A hospital delivery robot's cabinet stands clear above its base, and four of these parts carry it across the gap. Each stands upright between the base's steel floor, 4 mm thick with its top at z 212, and a box-section beam 50 mm wide with a 2 mm wall and its underside at z 388. Both have a 9 mm hole on the common axis, reached from below the floor and from inside the beam. The load on one is up to 0.9 kN downward and 85 N sideways when the robot brakes. Other parts leave a free radius of 16 mm round the axis. The cabinet must come off for repair. It is dry indoors, and 800 are wanted each year.

Strength hardly matters here. Even as a cantilever, 85 N × 176 mm on a 30 mm bar gives 5.6 MPa, and 0.9 kN adds about 1 MPa. What matters is a broad, square seat at each end, so that the cabinet doesn't rock.

A bright aluminium bar, 30 mm in diameter, stays inside the free radius of 16 mm, with 1 mm to spare, and on the flat of the 50 mm beam. It is sawn, then faced to 176 mm, the exact gap. The four must match in length, or the cabinet stands on three.

Each end has an M8 thread 20 mm deep in a 25 mm drilled hole. An M8 × 20 screw through the 4 mm floor still holds in 16 mm of thread, twice its diameter, which suits aluminium. Both ends are the same, so the part can't be fitted upside down. The outer edges are chamfered 0.8 mm.

CAD program (build123d, mm):

```python
"""Post. Its lower end lies on z = 0, which is the top of the base's steel floor, z 212 in the brief."""

from build123d import *

Z = Vector(0, 0, 1)
WALL = 3  # of the plastic lid on the base's steel floor; the posts stand in its opening
LID_TOP = 215
CHASSIS_TOP = LID_TOP - WALL
POST_D = 30
POST_THREAD = 20
FRAME_LOW = 388
POST_L = FRAME_LOW - CHASSIS_TOP


def aim(point, way):
    """A place whose z axis points along way: for a screw, toward its head."""
    return Plane(Vector(point), z_dir=way).location


BASE = (Align.CENTER, Align.CENTER, Align.MIN)

with BuildPart() as post:
    Cylinder(POST_D / 2, POST_L, align=BASE)
    chamfer(post.edges().filter_by(GeomType.CIRCLE), 0.8)
    with Locations(aim((0, 0, POST_L), Z), aim((0, 0, 0), -Z)):
        Hole(8 / 2, POST_THREAD)
        Hole(6.8 / 2, POST_THREAD + 5)

result = post.part
```
